- Upright pipe in a water tank of a washing robot. In the dirty tank it brings in air and water by suction; in the clean tank it is the overflow.
- Datum: underside of the tank's floor, a 10 mm polypropylene plate with a 32.2 mm hole.
- Below the dirty tank: a duct of 32 mm outside and 26 mm bore ends at z = -52. A 45 mm rubber cuff joins it to the pipe and needs about 18 mm of it. Below the clean tank the pipe ends open.
- Above: the lid's underside is at z = 510. In the dirty tank a bell with an 80 mm bore hangs from it down to z = 410.
- Highest water: z = 410 in the dirty tank.
- Suction of about 0.2 bar; grit in the water.
- Two a year.

Polypropylene is the choice because the floor is polypropylene: the pipe can be welded in, with no seal to age. A stock pipe sawn to length is all that two pieces a year need.

The diameter is 32 mm with a 3 mm wall, so its 26 mm bore continues the duct's without a step where grit would settle.

It is 500 mm long and starts at z = -50, which leaves 2 mm to the duct and enough pipe for the cuff. The mouth is at z = 450: 40 mm above the bell's edge and the highest water, and 60 mm below the lid. The jet therefore strikes the lid inside the bell and turns down.

The ring between pipe and bell measures 4,220 mm² against 531 mm² in the bore. The air slows about eightfold there and drops its water. In the clean tank the same length sets the overflow 440 mm above the floor.

CAD program (FreeCAD, mm):

```python
"""Standpipe. Its origin is the middle of its lower end, 50 below the underside of the tank's floor."""

import FreeCAD as App
import Part
from FreeCAD import Vector

HOSE_D = 32
HOSE_BORE = 26
TANK = (190, 380, 500)
STANDPIPE_DROP = 50


def round_tube(d, wall, length):
    outside = Part.makeCylinder(d / 2, length)
    bore = Part.makeCylinder(d / 2 - wall, length)
    return outside.cut(bore)


pipe = round_tube(HOSE_D, (HOSE_D - HOSE_BORE) / 2, STANDPIPE_DROP + TANK[2] - 50)

result = pipe
Part.show(result)
```
